- Seats one syringe, barrel 6 to 33 across, lying along x. The barrel's flange presses on the left face with 88 N, up to 245 N at a stall.
- Datum: left face, on the deck, under the drive screw; x right, y rearward.
- Two 6.33 rods enter from the left at y ±22, z 9.5, and must be locked.
- The screw's flanged bush, 8 across and 8 long with a 2 mm flange, sits at y 0, z 9.5.
- On the screw a 13 mm pulley fills x 6.5 to 25.5. It is fitted from below and slid on from the right by 20. Its belt drops through the deck at x 13.
- A vertical clamp post runs in two bushes, 8 across and 10 long, at (15, 21.5).
- Deck screws M4: (16, -20), (45, -20), (26, 20), (45, 20). A squeezed seal, 0.4 thick, lies beneath.
- Salt spills; 1,000 yearly.

Rod, bush and post seats must line up, so the holder is milled from aluminium 6061, with the three left-hand seats bored in one set-up, and then anodised. It is 51 × 57 mm and 26 mm high above the deck.

The V is 110° and 7.5 mm deep to its sharp apex, with a 2 mm root radius. A 33 mm barrel touches it 16.5 × cos 55° = 9.5 mm off centre, inside the 10.7 mm half width. A 90° V of equal depth is only 7.5 mm wide each side, and the barrel would sit on its edges.

The pocket below is 41 mm long, so the pulley can enter beside the screw's end and slide on. At 17.5 mm high it clears the pulley by 1.5 mm and leaves 1.4 mm under the V. The post's bore is 8 mm up to z 24 and 6.4 mm above, which stops the upper bush. Set screws from below lock the rods.

CAD program (build123d, mm):

```python
"""Syringe holder."""

import math
from build123d import *

AXIS_H = 9.5
BLOCK_D, BLOCK_R = 57, 6
LEAD_IN = 0.4
HOLDER_L = 51
HOLDER_H = 26
HOLDER_GAP = 0.4
VEE_ANGLE, VEE_DEPTH, VEE_R = 110, 7.5, 2  # seats barrels of 6 to 33
ROD_D, ROD_Y = 6.35, 22  # 1/4 inch shafting
ROD_IN_HOLDER = 8
ROD_DRILL = 6.1
ROD_SPARE = 1
HOLDER_SETS = 4
HOLDER_BOLTS = [(16, -20), (45, -20), (26, 20), (45, 20)]
BOLT_THREAD, BOLT_HOLE = 10, 12.5
BUSH_D = 8
BUSH_L = 8
BUSH_FLANGE_T = 2
POCKET_FROM, POCKET_L, POCKET_W, POCKET_H, POCKET_R = BUSH_L - BUSH_FLANGE_T, 41, 24, 17.5, 6.2
POST_AT = (15, 21.5)
POST_BORE = 6.4
GUIDE_D = 8
GUIDE_TOP = HOLDER_H - 2


def block_profile(low, high):
    with BuildSketch() as profile:
        with Locations((0, low)):
            Rectangle(BLOCK_D, high - low, align=(Align.CENTER, Align.MIN))
        fillet(profile.vertices().group_by(Axis.Y)[-1], BLOCK_R)
    return profile.sketch


def bore(d, depth, lead_in=LEAD_IN, point=False):
    """A hole along -z from the origin, with its lead-in and, if drilled blind, the drill's point."""
    tip = d / 2 * math.tan(math.radians(20)) * point
    mouth = [(d / 2, -lead_in), (d / 2 + lead_in, 0)] if lead_in else [(d / 2, 0)]
    with BuildPart() as tool:
        with BuildSketch(Plane.XZ):
            Polygon((0, 0), (0, -depth - tip), (d / 2, -depth), *mouth, align=None)
        revolve(axis=Axis.Z)
    return tool.part


def tapped(d, pitch, thread, depth):
    """A blind tapped hole along -z."""
    return bore(d, thread, 0) + bore(d - pitch, depth, 0, point=True)


def rod_seat(depth):
    return bore(ROD_D, depth + 0.5) + bore(ROD_DRILL, depth + ROD_SPARE, 0)


def on_face(point, outward):
    return Plane(point, z_dir=outward).location


LEFT = (-1, 0, 0)
DOWN = (0, 0, -1)
SIDES = (-ROD_Y, ROD_Y)

half = VEE_DEPTH * math.tan(math.radians(VEE_ANGLE / 2))
with BuildSketch() as vee:
    Polygon((-half, HOLDER_H), (0, HOLDER_H - VEE_DEPTH), (half, HOLDER_H), align=None)
    fillet(vee.vertices().sort_by(Axis.Y)[0], VEE_R)
with BuildPart() as holder:
    with BuildSketch(Plane.YZ):
        add(block_profile(HOLDER_GAP, HOLDER_H))
        add(vee.sketch, mode=Mode.SUBTRACT)
    extrude(amount=HOLDER_L)
    with BuildSketch():  # room for the pulley
        with Locations((POCKET_FROM + POCKET_L / 2, 0)):
            RectangleRounded(POCKET_L, POCKET_W, POCKET_R)
    extrude(amount=POCKET_H, mode=Mode.SUBTRACT)
    with Locations(*[on_face((0, y, AXIS_H), LEFT) for y in SIDES]):
        add(rod_seat(ROD_IN_HOLDER), mode=Mode.SUBTRACT)
    with Locations(on_face((0, 0, AXIS_H), LEFT)):
        add(bore(BUSH_D, POCKET_FROM + 1), mode=Mode.SUBTRACT)
    with Locations(on_face((*POST_AT, HOLDER_GAP), DOWN)):
        add(bore(GUIDE_D, GUIDE_TOP - HOLDER_GAP) + bore(POST_BORE, HOLDER_H, 0), mode=Mode.SUBTRACT)
    with Locations(*[on_face((x, y, HOLDER_GAP), DOWN) for x, y in HOLDER_BOLTS]):
        add(tapped(4, 0.7, BOLT_THREAD, BOLT_HOLE), mode=Mode.SUBTRACT)
    with Locations(*[on_face((HOLDER_SETS, y, 0), DOWN) for y in SIDES]):
        add(bore(3, AXIS_H, 0), mode=Mode.SUBTRACT)

result = holder.part
```
